Two people stand on this part, and a spray arm hangs from it. It is the floor of a basket on a tunnel machine's boom.

Datum: the basket's pivot line, x forward, y from the middle. The boom's end comes in from behind, between two upright cheeks welded on top that start at x = −110. The floor carries 500 kg. Below it, a slew drive is fixed with its axis at x = 880: six M16 threads at x = 730 and 1,030, y = −145, 0 and 145, each needing 20 mm of bolt in the thread. Its arm pulls with about 8 kN·m, in any direction. A frame of ribs will be welded underneath, and a kick plate on top, 4 mm inside the edge, from cheek to cheek round the whole floor.

Neighbouring booms leave 1,100 mm of width. The basket should narrow toward the front, where it is steered between steel ribs. Hands and hoses touch the edges. Six a year.

One plate does as floor and as seat for the slew drive: 20 mm S355, laser-cut. With M16 × 40 bolts put in from above, 20 mm of plate leaves exactly the 20 mm of thread that the drive asks for. Straight ahead, three bolts take the arm's 8 kN·m over a spacing of 300 mm: 8 / 0.3 / 3 = 8.9 kN each. Sideways, two take it over 290 mm: 8 / 0.29 / 2 = 13.8 kN each. It is worst aslant, where one corner bolt takes up to √(8.9² + 13.8²) = 16.4 kN.

The floor is 980 mm wide, inside the 1,100 allowed, and runs from x = −110, where the cheeks start, to 1,120. From x = 790 the sides draw in to a nose 200 mm wide, which finds its way between ribs more easily than a square front.

The six holes are 17.5 mm. The bolt heads stand up from the floor near the front, which the crew must know about.

Two people stand on the top in spray and wet concrete. Smooth, it would let them slip, and without drains the kick plate would keep the water in. So the floor has three drilled 12 mm drain holes, at x = −60, y = ±440 and at x = 1,085, y = 0, and grit in the paint on its top. A circle of 40 mm round each of the six bolt holes stays free of grit: under a bolt's head it would crush and let the bolt slacken, and it would take from the 20 mm of thread.

The whole outline is broken by 0.3 mm on both faces, so that these edges cut neither hands nor hoses, and paint holds on them. The six upright corners, two of them square, could cut both if they were left sharp: they are rounded to a radius of 10 mm. The plate weighs about 169 kg.

The model, in CadQuery:

```python
"""Basket floor. X and Y are measured as in the brief; z = 0 is the middle of the plate, 945 below the pivot line."""

import cadquery as cq

EDGE_BREAK = 0.3  # every laser- or flame-cut edge is broken at the bench, before welding and paint; drawn here only on the outline's upper and lower edges
CLEARANCE = {4: 4.5, 6: 6.6, 8: 9, 10: 11, 12: 13.5, 16: 17.5, 20: 22}  # ISO 273, medium
PLATE = 20
SLEW_FEET = [(x, y) for x in (-150, 150) for y in (-145, 0, 145)]
BASKET_REAR = -110
BASKET_SHOULDER = 790
BASKET_NOSE = 1120
BASKET_HALF = 490
NOSE_HALF = 100
ARM_AXIS_X = 880
CORNER_R = 10  # of the outline's upright corners, for hands and hoses
FLOOR_DRAINS, FLOOR_DRAIN_D = [(-60, -440), (-60, 440), (1085, 0)], 12  # drilled; they let out the water that the kick plate holds


def lower(points):
    """The same points, with the second coordinate turned over."""
    return [(x, -y) for x, y in points]


edge = [(BASKET_REAR, BASKET_HALF), (BASKET_SHOULDER, BASKET_HALF), (BASKET_NOSE, NOSE_HALF)]
floor = (
    cq.Workplane("XY")
    .workplane(offset=-PLATE / 2)
    .polyline([*lower(edge), *edge[::-1]])
    .close()
    .extrude(PLATE)
    .edges("|Z")
    .fillet(CORNER_R)
    .faces("|Z")
    .edges()
    .chamfer(EDGE_BREAK)
)
floor = (
    floor.faces(">Z")
    .workplane(origin=(0, 0, 0))
    .pushPoints([(ARM_AXIS_X - x, y) for x, y in SLEW_FEET])
    .hole(CLEARANCE[16])  # the top's paint has grit, but none in a circle of 40 round each of these
    .faces(">Z")
    .workplane(origin=(0, 0, 0))
    .pushPoints(FLOOR_DRAINS)
    .hole(FLOOR_DRAIN_D)
)

result = floor
```
